Needed: the piston rod of a double-acting cylinder that closes the collecting arms of a felling head, 40 a year. The bore is 50 mm, and the distance between pins grows from 422 to 521 mm. Measured from the base pin with the cylinder shut, the piston's rod-side face lies at 101.2 mm and the foot of the rod's eye at 396.9 mm.

The iron piston is 60 mm long with an M18 × 1.5 thread. Its flat seat begins at 21.3 mm diameter, outside the lead-in of a sealing ring on the rod's plain neck. Gland and seals suit a 25 mm rod, and the free seal lips measure 24 mm. The eye is welded on. The supply reaches 200 bar; stems that force the arms open can raise the pressure to 230 bar, where the cylinder's holding valve gives way. It works outdoors, among wet bark and grit.

The two faces fix the shank at 295.7 mm. At 230 bar the rod carries 45 kN. A 25 mm bar over the full 521 mm buckles at about 146 kN, so the diameter set by the seals is enough. Ground S355 bar welds readily to the eye, and hard chrome protects the running surface from grit.

A 45 mm stud with an M18 × 1.5 thread takes the piston. The shoulder is the tight spot. An ordinary 1 mm chamfer would leave it 23 mm across, so I use a ramp 0.55 mm across and 1.5 mm long. The shoulder is then 23.9 mm, still inside the 24 mm seal lips, and bears on 91 mm². At 230 bar the piston's 39.3 kN makes about 430 MPa there, over a fifth above the steel's yield of about 350 MPa, so it will bed in. The piston is therefore pressed against the shoulder with 45 kN and tightened again before it is locked.

At the other end a 5 mm bevel forms the weld groove, which is filled flush.

CAD program (CadQuery, mm):

```python
"""Arm rod. z = 0 is the piston's shoulder, 101.2 mm from the base pin of the shut cylinder; z points to the eye."""

import cadquery as cq
from math import cos, dist, radians, sin


def polar(r, angle, centre=(0, 0)):
    return centre[0] + r * cos(radians(angle)), centre[1] + r * sin(radians(angle))


SMALL_PIN = 25
ARM_X = 235
ARM_Y = 100
ARM_RANGE = 105
ARM_LEVER, ARM_LEVER_ANGLE, ARM_RAM_BASE = 66, 337, (245, 27)
SMALL = dict(bore=50, tube=62, rod=25, pin=SMALL_PIN, eye=25, cap=6, spigot=10, piston=60, gland=32, flange=8,
             thread=(54, 1.5, 14), stud=(18, 1.5, 45), bevel=4.5, rod_bevel=5, wrench=6, lock=(4, 0.7, 6), lock_z=-39,
             rod_lead=(0.55, 1.5))  # a shallow ramp leaves the thin rod a shoulder for its piston
END_PLAY = 0.15


def cylinder(size, seconds, lengths, foot=None, head=None):
    """Sizes of a cylinder whose stroke runs between two pin distances in a time."""
    foot, head, piston = foot or size["eye"], head or size["eye"], size["piston"]
    shut, stroke = min(lengths), abs(lengths[1] - lengths[0])
    floor = foot + size["cap"] + size["spigot"]
    return dict(size, foot=foot, head=head, shut=shut, stroke=stroke, seconds=seconds,
                barrel=size["spigot"] + END_PLAY + piston + stroke + size["gland"], shank=shut - floor - END_PLAY - piston - head)


def arm_pin(turn):
    return polar(ARM_LEVER, ARM_LEVER_ANGLE - turn, (-ARM_X, ARM_Y))


ARM_RAM = cylinder(SMALL, 1, [dist(ARM_RAM_BASE, arm_pin(a)) for a in (0, ARM_RANGE)])
ram = ARM_RAM

d, _, length = ram["stud"]
r, shank, bevel = ram["rod"] / 2, ram["shank"], ram["rod_bevel"]
lead_r, lead_z = ram["rod_lead"]

result = (
    cq.Workplane("XZ")
    .polyline([
        (0, -length),
        (d / 2 - 1.5, -length),
        (d / 2, -length + 1.5),
        (d / 2, 0),
        (r - lead_r, 0),
        (r, lead_z),
        (r, shank - bevel),
        (r - bevel, shank),
        (0, shank),
    ])
    .close()
    .revolve(360, (0, 0, 0), (0, 1, 0))
)
```
